Design the front shell of a one-person cabin, for four craft a year that stand outdoors. Places are measured from the ground midway between the skids, with x to the craft's right, y forward and z up. The shell joins the cabin in a plane that crosses the roof at y = 255, z = 1385 and leans 20 degrees, foot forward; there the outside corners are (x, z) = (280, 385), (402, 465), (319, 1350) and (210, 1385) each side. A flange inside sides, shoulders and roof reaches 22 mm ahead of the joint and takes the bond. The shell must clear floor boards at z = 499 to 508 that end at y = 720, 212 mm each side of centre, and an instrument panel that reaches y = 635 at z = 990. It carries a windscreen of about 1 kg, bonded on from outside, through which the pilot sees ahead and down; a hard landing gives 7.4 g.

Closed corners on all sides call for a formed shell, and four a year for a cheap tool: vacuum-formed ABS from 5 mm sheet. Forming spreads the sheet over 1.74 times the area of the mouth, so 5 mm leaves 2.9 mm on average for the 3 mm wall that is drawn. Bare ABS goes brittle in sunlight, so the shell is painted. The load is small, about 290 N in a hard landing: 70 N from the windscreen and 220 N from the shell's own 3 kg.

The shell draws off square to the joint. Because the joint leans 20 degrees, even the side walls, which run straight on from the cabin, get 1.8 degrees of draft. They stay straight for 40 mm, so the flange lies flat behind them; then the cheeks close in.

The front is two flat facets that meet at a knee at y = 770, z = 865. The lower one reaches y = 835 at the chin, clear of the floor boards, and the upper one runs back to y = 430 at the roof. Flat facets let the windscreen be a sheet with one bend. Its opening is routed after forming, 410 mm wide and from z = 545 to 1335, with corners of 25 mm. Outside edges are rounded to 20 mm so that the sheet doesn't thin too far there.

The part in FreeCAD (millimetres):

```python
"""Nose. The result lies in a frame of its own: the origin is where the joint crosses the roof at the centre,
x points to the craft's left, y up the joint and z ahead, square to the joint."""

import FreeCAD as App
import Part
from FreeCAD import Vector
from math import cos, radians, sin, tan

BELLY, CHINE, SHOULDER, ROOF = (280, 385), (402, 465), (319, 1350), (210, 1385)
SECTION = [(0, BELLY[1]), BELLY, CHINE, SHOULDER, ROOF, (0, ROOF[1])]
SKIN = 3
EDGE_R = 20
NOSE_JOINT, NOSE_RAKE, NOSE_COLLAR = 255, 20, 40  # at the roof
NOSE_CHIN, NOSE_KNEE, NOSE_BROW = (255, 835, 500), (250, 770, 865), 430
SCREEN_HALF = 205
SCREEN_LOW = 545
SCREEN_HIGH = 1335


def facet(a, b, c, inside=(0, 0, 850)):
    """The plane through three corners, looking outward, as a point and a normal."""
    a, b, c = Vector(*a), Vector(*b), Vector(*c)
    n = (b - a).cross(c - a).normalize()
    return a, (n if n.dot(a - Vector(*inside)) > 0 else n * -1)


def across(p, q):
    """A facet that runs straight across the cabin, through two (y, z)."""
    return facet((0, *p), (0, *q), (100, *p))


def hull(facets):
    """The body inside these facets and their mirror images."""
    body = Part.makeBox(2000, 3000, 2000, Vector(-1000, -1500, 0))
    for point, n in facets:
        for side in (1, -1) if abs(n.x) > 1e-6 else (1,):
            outside = Part.makeCylinder(5000, 5000, Vector(side * point.x, point.y, point.z), Vector(side * n.x, n.y, n.z))
            body = body.cut(outside)
    return body.Solids[0]


def walls():
    """Belly, bilge, side, shoulder and roof."""
    return [(Vector(x0, 0, z0), Vector(z1 - z0, 0, x0 - x1).normalize()) for (x0, z0), (x1, z1) in zip(SECTION, SECTION[1:])]


def side_x(z):
    return CHINE[0] + (SHOULDER[0] - CHINE[0]) * (z - CHINE[1]) / (SHOULDER[1] - CHINE[1])


def joint_y(z):
    return NOSE_JOINT + (ROOF[1] - z) * tan(radians(NOSE_RAKE))


NOSE_ORIGIN = Vector(0, NOSE_JOINT, ROOF[1])
NOSE_AXIS = Vector(0, cos(radians(NOSE_RAKE)), sin(radians(NOSE_RAKE)))


def rounded_body(facets, mouth, inset=0):
    """The body inside the facets, moved in by inset, with all edges rounded except those at the plane mouth."""
    point, ahead = mouth
    sharp = hull([(p - n * inset, n) for p, n in facets] + [(point, ahead * -1)])
    edges = [e for e in sharp.Edges if abs((e.CenterOfMass - point).dot(ahead)) > 0.01]
    return sharp.makeFillet(EDGE_R - inset, edges)


def nose_form():
    """The hollow shell of the nose, open at the mouth behind the joint."""
    mouth = (NOSE_ORIGIN - NOSE_AXIS * 30, NOSE_AXIS)
    keel, chine = (BELLY[0], joint_y(BELLY[1]), BELLY[1]), (CHINE[0], joint_y(CHINE[1]), CHINE[1])
    cheek = facet(*((side_x(z), joint_y(z) + NOSE_COLLAR, z) for z in (CHINE[1], SHOULDER[1])), NOSE_KNEE)
    facets = [*walls()[2:], across(keel[1:], NOSE_CHIN[1:]), facet(keel, chine, NOSE_CHIN), cheek, *SCREEN_FACETS]
    return rounded_body(facets, mouth).cut(rounded_body(facets, mouth, SKIN))


SCREEN_FACETS = [across(NOSE_CHIN[1:], NOSE_KNEE[1:]), across(NOSE_KNEE[1:], (NOSE_BROW, ROOF[1]))]
NOSE_X = Vector(-1, 0, 0)
NOSE_FRAME = App.Placement(NOSE_ORIGIN, App.Rotation(NOSE_X, NOSE_AXIS.cross(NOSE_X), NOSE_AXIS))  # x across, y up the joint, z ahead
TO_NOSE = NOSE_FRAME.inverse()


def screen_y(screen, z):
    """Where the screen facet is at height z, up the joint."""
    point, n = screen
    return TO_NOSE.multVec(Vector(0, point.y - (z - point.z) * n.z / n.y, z)).y


def screen_opening():
    """Seen along the nose's own axis."""
    low, high = (screen_y(f, z) for f, z in zip(SCREEN_FACETS, (SCREEN_LOW, SCREEN_HIGH)))
    block = Part.makeBox(2 * SCREEN_HALF, high - low, 300, Vector(-SCREEN_HALF, low, 100))
    corners = [e for e in block.Edges if e.BoundBox.ZLength > 299]
    return block.makeFillet(25, corners)


nose = nose_form().transformed(TO_NOSE.toMatrix())
nose = nose.common(Part.makeBox(2000, 3000, 1000, Vector(-1000, -2000, 0)))  # ahead of the joint
result = nose.cut(screen_opening())
Part.show(result)
```
